This part presses a laboratory stand rod into a V-shaped seat when a plastic hand knob is turned. All distances run down the screw's axis from the front face of the clamp's collar.
- The collar has an 8.4 mm recess 2 mm deep, then an M8 x 1.25 thread to 12.8 mm.
- The rod's near side lies between 16 mm (thickest rod) and 25.5 mm (thinnest).
- The knob may come down to the collar's face. It is moulded directly round the screw's upper end, with a hub 12.5 mm across and 11.5 mm high; the mould needs a smooth shank to seal on.
- Hand torque is 1 N m, which gives about 1,000 N of thrust.
- The knob must neither turn on the screw nor pull off.
- It is handled wet and wiped with ethanol. 30,000 a year.

The thinnest rod sets the length: 25.5 mm to reach it and 1.5 mm in reserve make 27 mm below the knob. Thrust is no problem for an M8 in C10C steel, since 1,000 N over 36.6 mm² is 27 MPa.

Cold heading and thread rolling make it without turning, and zinc plating resists the wipes. The thread stops 2 mm below the knob. The mould seals on that plain shank, and the collar's recess swallows it when the knob comes down.

Inside the knob the shank runs on for 4 mm to a hexagon, 8.5 mm across flats and 5.5 mm high. The flats take the torque, and the corners, 9.8 mm across, keep the knob from pulling off. A larger head would thin the plastic in the 12.5 mm hub; this one leaves about 1.2 mm at the corners. The tip has a 0.8 mm chamfer to start the thread.

The part in build123d (millimetres):

```python
"""Clamp screw. Its origin lies in the knob's underside; the hexagon takes the knob's torque."""

from build123d import *

UP = (Align.CENTER, Align.CENTER, Align.MIN)
SCREW_D = 8
SCREW_L, NECK_L, HEAD_AF, HEAD_H, POINT = 27, 4, 8.5, 5.5, 0.8  # the screw's length and head

with BuildPart() as screw:
    with Locations((0, 0, -SCREW_L)):
        Cylinder(SCREW_D / 2, SCREW_L + NECK_L, align=UP)
    chamfer(screw.edges().sort_by(Axis.Z)[0], POINT)
    with BuildSketch(Plane.XY.offset(NECK_L)):
        RegularPolygon(HEAD_AF / 2, 6, major_radius=False)
    extrude(amount=HEAD_H)

result = screw.part
```
